Retainer for the main bearing of a small turntable, 600 a year. Datum: the top face of the bearing's outer ring, on the axis.
- Outer ring: 24.1 to 26 mm in diameter. It stands nominally 0.2 mm above the housing's recess, 0.08 at the least, and must always be gripped.
- Recess: 41 mm in diameter, with M3 threads at x ±9.3, y ±13.3 mm.
- Turning parts: a 23 mm collar inside, a flange 3 mm above the datum, and a stop pin sweeping just outside a 41 mm circle. None may touch the retainer or its screws.
- The screws are tightened from above, through holes in the flange.
- Axial pull: 195 N, away from the housing.

Only 3 mm separates the bearing from the turning flange, so the retainer is a flat ring with sunk screw heads. At 2.5 mm thick it keeps 0.5 mm of air above it and still has room for the M3 countersinks, which go about 1.7 mm deep.

The 23.6 mm hole overlaps the whole rim of the outer ring and clears the collar by 0.3 mm all round. The 40 mm outside stays 0.5 mm inside the stop pin's path. Because the ring stands proud of the recess, the plate lands on the bearing first and bends slightly as the screws pull down. It grips even when the ring is at its narrowest.

That constant bending is why I choose 42CrMo4 over mild sheet. The pull itself is only 49 N a screw. The outline is laser cut, the holes are drilled and countersunk in a jig, and the plate is blackened.

The model, in FreeCAD:

```python
"""Clamp plate."""

import math
import FreeCAD as App
import Part
from FreeCAD import Vector

CORNERS = ((-1, -1), (1, -1), (1, 1), (-1, 1))
CLAMP_D, CLAMP_HOLE, CLAMP_T = 40, 23.6, 2.5
CLAMP_R = 16.2
CLAMP_ANGLE = 55
CLAMP_SCREWS = [(i * CLAMP_R * math.cos(math.radians(CLAMP_ANGLE)), k * CLAMP_R * math.sin(math.radians(CLAMP_ANGLE))) for i, k in CORNERS]
M3_CLEAR = 3.4
M3_SINK = 6.72

# Holds the main bearing's outer ring in the body
plate = Part.makeCylinder(CLAMP_D / 2, CLAMP_T)
plate = plate.cut(Part.makeCylinder(CLAMP_HOLE / 2, CLAMP_T + 2, Vector(0, 0, -1)))

sink_depth = (M3_SINK - M3_CLEAR) / 2  # 90 degree countersink
for x, y in CLAMP_SCREWS:
    plate = plate.cut(Part.makeCylinder(M3_CLEAR / 2, CLAMP_T + 2, Vector(x, y, -1)))
    plate = plate.cut(Part.makeCone(M3_CLEAR / 2, M3_SINK / 2, sink_depth, Vector(x, y, CLAMP_T - sink_depth)))

result = plate
Part.show(result)
```
